- Joins a motor to a worm gear case, stops the worm's bearing and seals its shaft. Datum: joint face on the worm's axis, plus toward the motor.
- Case: 50.02 bore, four 5/16-18 tapped holes on a 46 square; oil ways on both sides of the bore, from the axis to 8 above it.
- Bearing cup, 50 outside, stops at −6.4.
- Shaft 19.05, ending at +53.85. Two seals, 34.93 x 6.35 each.
- NEMA 56C motor face at +111: 114.3 pilot, four 3/8 in bolts on a 149.2 circle.
- A coupling about 45 in diameter turns inside. Its set screw, at +46.7, is tightened from the side.
- Loads: 2,000 N thrust; an 18 kg motor, centre of mass 130 beyond its face.
- Dusty hall. 4,000 a year.

A conical bell in grey iron joins the small case pad to the wide motor flange, and its cone draws from the sand without a separate core. It is turned from both ends, then drilled.

- **Strength:** the motor's moment at the foot is 18 x 9.81 x 0.241 = 43 N·m. In the 6 wall that is about 1 MPa.
- **Foot:** the floor is 11 thick, and its four bolts go in from inside the bell. The cone is wide enough there for their flanged heads.
- **Bearing and seals:** a 6.4 spigot stops the cup, with notches for oil across its end. Both seals press in from the case side against a 2 thick lip, so they stay put when the motor comes off.
- **Motor flange:** 166 across and 8.5 thick. The pilot bore is 114.35, and the 10.5 holes leave room for scatter in both patterns.
- **Access:** an 11.5 side hole reaches the set screw but is too small for a finger.

The part in CadQuery (millimetres):

```python
"""Motor adapter."""

import math
import cadquery as cq

BOLT_HOLE = 8.7
CUP_D = 50
IN_SEAL_D = 34.93
SEAL_STOP = 2
DRAFT = 2
EDGE = 0.8
BLEND = 3
OIL_WAY = 8
OIL_WAY_SPAN = 65
NOTCH_DEPTH = 2.5
SIDE_PLATE = (76, 14, 46)
COVER = 9.5
SIDE_SPIGOT = 6.4
RING_BORE = 41
SPOT_D = 19
SPOT = 0.4
SIDE_SPIGOT_D = CUP_D - 0.04
LEAD_IN = 0.5
POCKET_DRAFT = 15
ADAPTER_LENGTH, FLANGE_D, FLANGE = 111, 166, 8.5
PILOT_D, PILOT_DEPTH, MOTOR_CIRCLE, MOTOR_HOLE = 114.35, 5, 149.2, 10.5  # the holes clear the motor's four 3/8-16 bolts
BELL_SMALL_D, BELL_LARGE_D, BELL_MOUTH_D, BELL_R, FOOT = 95, 127, 109, 5, 2.5
BELL_WALL, BELL_FLOOR, BELL_KNEE, ACCESS_D, INPUT_HOLE = 6, 11, 75, 11.5, 28
HUB_WIDTH = 14.3
HUB_DEPTH = 57.15


def octagon(plate, grow=0):
    """Corners of a square plate with its corners cut off."""
    a = plate[0] / 2 + grow
    b = a - plate[1] - grow * (2 - math.sqrt(2))
    return [(a, -b), (a, b), (b, a), (-b, a), (-a, b), (-a, -b), (-b, -a), (b, -a)]


def turned(corners):
    """A solid of revolution about z through corners (diameter, z) or (diameter, z, radius)."""
    points = [(c[0] / 2, c[1]) for c in corners]
    section = cq.Sketch().polygon([*points, points[0]])
    for d, z, radius in (c for c in corners if len(c) == 3):
        section = section.vertices(cq.selectors.NearestToPointSelector((d / 2, z, 0))).fillet(radius).reset()
    return cq.Workplane("XZ").placeSketch(section).revolve(360, (0, 0, 0), (0, 1, 0))


def bore(corners):
    """The same, filled to the axis."""
    return turned([(0, corners[0][1]), *corners, (0, corners[-1][1])])


IN_SEAL_FLOOR = BELL_FLOOR - SEAL_STOP
FLANGE_BACK, ACCESS_Z = ADAPTER_LENGTH - FLANGE, ADAPTER_LENGTH - HUB_DEPTH - HUB_WIDTH / 2 + 3
ADAPTER_BORE = [(RING_BORE, -SIDE_SPIGOT), (RING_BORE, 1.5 - SIDE_SPIGOT), (IN_SEAL_D + 2 * LEAD_IN, 1.5 - SIDE_SPIGOT), (IN_SEAL_D, 2.5 - SIDE_SPIGOT),
                (IN_SEAL_D, IN_SEAL_FLOOR), (INPUT_HOLE, IN_SEAL_FLOOR), (INPUT_HOLE, BELL_FLOOR)]


def spigot(d, length):
    """Corners of a locating spigot, from its tip to the joint face."""
    return [(d - 2 * LEAD_IN, -length), (d, LEAD_IN - length), (d, 0)]


def oil_notches():  # cast across a side spigot's end, level with the oil ways
    section = cq.Sketch().trapezoid(2 * OIL_WAY + 4, 2 * NOTCH_DEPTH, 90 - POCKET_DRAFT).vertices(">Y").fillet(2).reset()
    return cq.Workplane("YZ", origin=(0, 0, -SIDE_SPIGOT)).placeSketch(section).extrude(OIL_WAY_SPAN / 2, both=True)


def bolt_seats(plate, z):
    """Four clearance holes, spot-faced down to z."""
    seats = cq.Workplane("XY", origin=(0, 0, z)).rarray(plate[2], plate[2], 2, 2).circle(SPOT_D / 2).extrude(2 * COVER)
    holes = cq.Workplane("XY").rarray(plate[2], plate[2], 2, 2).circle(BOLT_HOLE / 2).extrude(2 * z)
    return seats.union(holes)


def bell_d(z):
    """Outside diameter of the adapter's cone."""
    return BELL_SMALL_D + (BELL_LARGE_D - BELL_SMALL_D) * (z - FOOT) / (FLANGE_BACK - FOOT)


BELL_OUTSIDE = [(0, FOOT), (BELL_SMALL_D, FOOT, BELL_R), (BELL_LARGE_D, FLANGE_BACK, BLEND)]
BELL_INSIDE = [(BELL_MOUTH_D, ADAPTER_LENGTH - PILOT_DEPTH), (bell_d(BELL_KNEE) - 2 * BELL_WALL, BELL_KNEE), (bell_d(BELL_FLOOR) - 2 * BELL_WALL, BELL_FLOOR, BLEND), (0, BELL_FLOOR)]
FLANGE_RIM = [(FLANGE_D - 2 * LEAD_IN, ADAPTER_LENGTH), (FLANGE_D, ADAPTER_LENGTH - LEAD_IN), (FLANGE_D, FLANGE_BACK + LEAD_IN), (FLANGE_D - 2 * LEAD_IN, FLANGE_BACK)]
PILOT = [(PILOT_D + 2 * EDGE, ADAPTER_LENGTH), (PILOT_D, ADAPTER_LENGTH - EDGE), (PILOT_D, ADAPTER_LENGTH - PILOT_DEPTH)]

side_plate = (
    cq.Workplane("XY")
    .polyline(octagon(SIDE_PLATE)).close()
    .workplane(offset=FOOT + 1)
    .polyline(octagon(SIDE_PLATE, (FOOT + 1) * math.tan(math.radians(2 * DRAFT)))).close()
    .loft()
)
motor_holes = (
    cq.Workplane("XY", origin=(0, 0, ADAPTER_LENGTH))
    .polarArray(MOTOR_CIRCLE / 2, 45, 360, 4)
    .circle(MOTOR_HOLE / 2)
    .extrude(-FLANGE)
)
# over the hub's set screw and the end of its teeth, too small for a finger
access = cq.Workplane("YZ", origin=(0, 0, ACCESS_Z)).circle(ACCESS_D / 2).extrude(FLANGE_D / 2)

adapter = (
    turned([*BELL_OUTSIDE, *reversed(FLANGE_RIM), *PILOT, *BELL_INSIDE])
    .union(side_plate)
    .union(bore(spigot(SIDE_SPIGOT_D, SIDE_SPIGOT)))
    .cut(bore(ADAPTER_BORE))
    .cut(bolt_seats(SIDE_PLATE, BELL_FLOOR - SPOT))
    .cut(oil_notches())
    .cut(motor_holes)
    .cut(access)
)

result = adapter
```
